Two of these go in each lift, 2,000 a year. Each carries the sliding upper end of a scissor link on a plain rod, 7.94 mm across, that runs from side to side under the table.

Take the link's inboard face as zero and measure outward. The link has an 11 mm H7 eye and is 4 mm thick. Next to it a wave washer, 11.2 x 15 mm, works in a gap of 0.9 mm and pushes the link inboard with 45 N. The bracket's wall begins at 13.5, and the piece must not rub hard on it. A bronze roller, 11.8 mm across and 2.8 long, turns on the rod in a slot through that wall; the piece's end keeps it in on the inboard side, and a washer at 16.2 on the outboard side. On the inboard side a separate ring, 4 mm long with a 10 mm H7 bore, keeps the link on.

The link swings 49 degrees per stroke. A jam at the table's middle puts 1.6 kN on the eye. Grease is allowed.

The bush is a stepped sleeve, turned from free-cutting steel in line with its bore, then blackened.

The bore is reamed to 8 mm, which leaves 0.06 on the rod before the ring goes on. It runs the full 17.3 mm, so a jam gives 1,600 / (8 x 17.3) = 12 MPa on average.

From the inboard end come three steps:
- A seat 4 mm long and 10.035 across. It is 0.035 over the ring's bore, so the ring presses on and needs no groove or screw. The wall here is 1 mm, so the press closes the bore by about 0.02; the 0.04 left on the rod here still lets it run freely.
- A spigot of 10.94 for the eye, 4.9 long to hold the link and the wave washer's gap.
- A 16 mm body that backs the washer.

The body ends at 13.3, which leaves 0.2 mm to the bracket wall and gives the roller 16.2 - 13.3 - 2.8 = 0.1 mm of play. The seat is smaller than the spigot, so the link passes over it freely during assembly.

The part in build123d (millimetres):

```python
"""Upper slide bush."""

from build123d import *

LINK_T = 4
LINK_EYE = 11
BAR_HALF = 65.5  # from the lift's middle to the inner row of links; this bush's link is in the outer row
SHIM_T = 0.5
WAVE_GAP = 0.9
LINK_ROOM = LINK_T + WAVE_GAP
INNER_X = BAR_HALF
SHIM_X = INNER_X + LINK_T
OUTER_X = SHIM_X + SHIM_T
RUN_FIT, END_PLAY = 0.06, 0.2
PIN_D = LINK_EYE - RUN_FIT
LEAD_IN = 0.3
BRACKET_X = 86
BRACKET_T = 2.5
WALL_X = BRACKET_X - BRACKET_T
BUSH_D = 16
BUSH_SPIGOT = LINK_ROOM
SHORT_BUSH_L = WALL_X - OUTER_X
UPPER_SLIDE_BUSH_L = SHORT_BUSH_L - END_PLAY
KEEPER_L = 4
KEEPER_BORE, KEEPER_PRESS = 10, 0.035
SLIDE_BORE = 8


def half_section(points):
    """The (r, z) outline of a round piece, for revolving about Z."""
    with BuildSketch(Plane.XZ) as section:
        with BuildLine():
            Polyline(*points, close=True)
        make_face()
    return section.sketch


length = UPPER_SLIDE_BUSH_L

r, seat, pin, R, c = SLIDE_BORE / 2, (KEEPER_BORE + KEEPER_PRESS) / 2, PIN_D / 2, BUSH_D / 2, LEAD_IN
with BuildPart() as piece:
    revolve(half_section([(r, c - KEEPER_L), (r + c, -KEEPER_L), (seat - c, -KEEPER_L), (seat, c - KEEPER_L), (seat, 0), (pin, 0), (pin, BUSH_SPIGOT),
                          (R - c, BUSH_SPIGOT), (R, BUSH_SPIGOT + c), (R, length - c), (R - c, length), (r + c, length), (r, length - c)]), Axis.Z)

result = piece.part
```
